Each side float of our flying boat is two 1.7 mm formed ASA shells that meet along the keel. We need a piece inside the bottom that laps this seam and stiffens the planing surface. With y forward and z up from the boat's datum, the bottom runs like this (y: keel z, half breadth of the flat bottom, rise to its edge):

- 280: 113, 12, 4
- 130: 104, 30, 6
- -40: 95, 42, 7
- -190: 87, 42, 7
- -270: 86, 36, 8

Other seam laps end at y -295 and start again at y 241. A 4 mm frame stands on your piece at y 124. If the boat alights on one float, 570 N hits the keel near y 230. Two floats a boat, eight pieces a year.

The seam runs along the keel, where the water strikes, so the lap should be one continuous piece and not two strips. I vacuum-form it in ASA, which bonds to shells of the same plastic and moves with them in the heat.

It is 2.3 mm thick. Bonded to the 1.7 mm skin, that makes 4.0 mm, and for the same bending moment the stress in the bottom falls by (4.0 / 1.7)² = 5.5 times.

It fills the gap between the neighbouring laps, from y -294 to 240. Its top edge is one straight cut that climbs forward with the keel, and over most of the length it stands some 10 mm above the bottom's edge, so the liner also stiffens that corner. A 0.2 mm bed is left for the glue. The shape is the same on both sides of the keel, so one tool serves both floats.

The model, in build123d:

```python
"""Float liner."""

import math
from bisect import bisect
from functools import cache
from itertools import accumulate
from build123d import *

FLOAT_SKIN = 1.7
BED = 0.2
CHINE = 7  # chines and rails are rounded this far to each side, so that the sheet follows them
FLOAT = [
    (425, 120, 425, 262, 43, -14, 2.0, 15, 6, 40, 116, 10),
    (360, 116, 360, 268, 19, -14, 2.0, 15, 6, 45, 119, 11),
    (280, 111, 280, 278, 6, -14, 2.1, 18, 6, 57, 123, 11),
    (130, 103, 130, 294, 5, -10, 2.4, 35, 7, 85, 129, 10),
    (-40, 94, -40, 296, 5, 2, 2.6, 47, 8, 95, 130, 4),
    (-190, 86, -190, 290, 5, 20, 2.7, 47, 8, 89, 120, 0),
    (-270, 85, -270, 286, 5, 26, 2.7, 41, 9, 83, 110, 0),
    (-360, 102, -360, 282, 5, 28, 2.7, 30, 10, 74, 88, 0),
    (-560, 143, -560, 273, 5, 24, 2.7, 20, 9, 51, 56, 0),
    (-720, 184, -720, 268, 7, 16, 2.7, 13, 8, 27, 34, 0),
    (-790, 204, -790, 266, 28, 12, 2.7, 12, 8, 21, 27, 0),
]


def blend(rows, count):
    """Rows at even steps, on curves that pass through the given ones and never overshoot them."""
    steps = [(math.dist(a[:2], b[:2]) + math.dist(a[2:4], b[2:4]) + max(abs(v - u) for u, v in zip(a[4:], b[4:]))) for a, b in zip(rows, rows[1:])]
    rates = [[(v - u) / h for u, v in zip(a, b)] for a, b, h in zip(rows, rows[1:], steps)]
    slopes = [rates[0], *([2 * p * q / (p + q) if p * q > 0 else 0 for p, q in zip(a, b)] for a, b in zip(rates, rates[1:])), rates[-1]]
    marks, out = [0, *accumulate(steps)], []
    for i in range(count):
        s = i * marks[-1] / (count - 1)
        k = min(bisect(marks, s), len(steps)) - 1
        t, h = (s - marks[k]) / steps[k], steps[k]
        out.append([(1 + 2 * t) * (1 - t) ** 2 * a + t * (1 - t) ** 2 * h * p + t * t * (3 - 2 * t) * b + t * t * (t - 1) * h * q for a, b, p, q in zip(rows[k], rows[k + 1], slopes[k], slopes[k + 1])])
    return out


def boat_section(length, lean, full, *chines):
    """Corners from the keel up over the rails, and the deck's curve: (half breadth, height)."""
    *chines, ledge = chines
    corners = [(0, 0), tuple(chines[:2])]
    for b, h in zip(chines[2::2], chines[3::2]):
        b0, h0 = corners[-1]
        drop = 8 * math.tanh((h - h0) / 20)
        corners += [(b - (b - b0) * drop / (h - h0) - ledge, h - drop), (b, h)]

    def deck(f):
        t = math.sin(f * math.pi / 2)
        return (b + lean * t) * math.sqrt(max(1 - abs(t) ** full, 0)), h + (length - h) * t
    return corners, deck


def half_section(before, row, after, section, wall, taper=0.0):
    """One section: its keel and three points round each corner, and the points of its curve.
    It is drawn in by wall square to the surface, and by the surface's run over taper."""
    def frame(r):
        foot, way = Vector(-r[4], r[0], r[1]), Vector(0, r[2] - r[0], r[3] - r[1])
        return (lambda p, up=way.normalized(): foot + Vector(p[0], 0, 0) + up * p[1]), *section(way.length, *r[5:])
    (put0, corners0, curve0), (put, corners, curve), (put1, corners1, curve1) = frame(before), frame(row), frame(after)
    ahead = Vector(1, 0, 0).cross(put((0, 1)) - put((0, 0)))

    def inward(a, b, run):
        normal = ahead.cross((put(b) - put(a)).normalized())
        slope = run.dot(normal) / run.dot(ahead)
        return normal, wall * math.hypot(1, slope) + taper * abs(slope)

    def on_curve(f):
        normal, depth = inward(curve(f - 1e-4 if corners else max(f - 1e-4, 0)), curve(min(f + 1e-4, 1)), put1(curve1(f)) - put0(curve0(f)))
        return put(curve(f)) + normal * depth

    def reach(inside, end):
        for _ in range(24):
            middle = (inside + end) / 2
            inside, end = (middle, end) if on_curve(middle).X > 0.5 - row[4] else (inside, middle)
        return inside
    chain, mitres = [*corners, curve(0.05)], []
    for k, corner in enumerate(corners):
        run = put1(corners1[k]) - put0(corners0[k])
        (n, d), (m, e) = inward(chain[max(k - 1, 0)], chain[max(k, 1)], run), inward(corner, chain[k + 1], run)
        mitres.append(put(corner) + (n * d + m * e) / (1 + n.dot(m)))
    sides = [math.dist(a, b) for a, b in zip(corners, corners[1:])]
    runouts = [CHINE * math.tanh(0.47 * min(sides[k:k + 2]) / CHINE) for k in range(len(sides))]
    first, last = 0.05 * runouts[-1] / math.dist(*chain[-2:]) if corners else reach(0.5, 0), reach(0.5, 1)
    spots = [on_curve(first + (last - first) * k / 16) for k in range(17)]
    points = (mitres or spots)[:1]
    for k, runout in enumerate(runouts, 1):
        ways = [(put(chain[i]) - put(chain[k])).normalized() for i in (k - 1, k + 1)]
        a, b = (mitres[k] + way * max(runout - (mitres[k] - put(chain[k])).dot(way), 0.5) for way in ways)
        b = spots[0] if k == len(runouts) else b
        points += [a, (a + b + 2 * mitres[k]) / 4, b]
    return points, spots


def half_body(rows, section, count, wall=0.0, y=(-3000, 3000)):
    """The starboard half of a smooth body, reaching past the centre plane; with wall, the room inside it; with y, a stretch of it."""
    rows, wires = blend(rows, 4 * count + 1), []
    for k in (k for k in range(0, len(rows), 4) if y[0] < rows[k][0] < y[1]):
        points, spots = half_section(rows[max(k - 1, 0)], rows[k], rows[min(k + 1, 4 * count)], section, wall)
        back = [spots[-1], *(Vector(-60, p.Y, p.Z) for p in (spots[-1], points[0])), points[0]]
        curves = [Edge.make_spline(some, parameters=list(range(len(some)))) for some in (*(points[i:i + 3] for i in range(1, len(points), 3)), spots)]
        wires.append(Wire([*map(Edge.make_line, back, back[1:]), *(edge for pair in zip(map(Edge.make_line, points[::3], points[1::3]), curves) for edge in pair), curves[-1]]))
    return Solid.make_loft(wires)


def slab(x=(-3000, 3000), y=(-3000, 3000), z=(-3000, 3000)):
    return Solid.make_box(x[1] - x[0], y[1] - y[0], z[1] - z[0], Plane((x[0], y[0], z[0])))


def starboard(shape, **limits):
    return (shape & slab(x=(0, 3000), **limits)).solid()


def to_port(shape):
    return shape.mirror(Plane.YZ)


def whole(shape, **limits):
    """Both halves of a half body, within limits."""
    half = starboard(shape, **limits)
    return half.fuse(to_port(half)).solid()


FLOAT_LINER = (2.3, (-295, 101), (240, 128))  # wall, then the ends (y, z) of its upper edge; 24 MPa under a slam of 126 kPa
X_AXIS = Vector(1, 0, 0)


def liner_plane(liner):
    """On a liner's upper edge at its aft end: y forward along that edge, z up."""
    aft, fore = (Vector(0, *end) for end in liner[1:])
    return Plane(aft, x_dir=X_AXIS, z_dir=X_AXIS.cross(fore - aft))


@cache
def float_liner_room(wall):
    """The bottom of a float, a little longer and higher than its liner."""
    _, aft, fore = FLOAT_LINER
    return whole(half_body(FLOAT, boat_section, 36, wall, (aft[0] - 150, fore[0] + 90)), y=(aft[0] - 20, fore[0] + 20), z=(0, fore[1] + 20))


wall, aft, fore = FLOAT_LINER
with BuildPart() as liner:
    add(float_liner_room(FLOAT_SKIN + BED))
    add(float_liner_room(FLOAT_SKIN + BED + wall), mode=Mode.SUBTRACT)
    add(liner_plane(FLOAT_LINER) * slab(y=(1, math.dist(aft, fore)), z=(-100, 0)), mode=Mode.INTERSECT)

result = liner.part
```
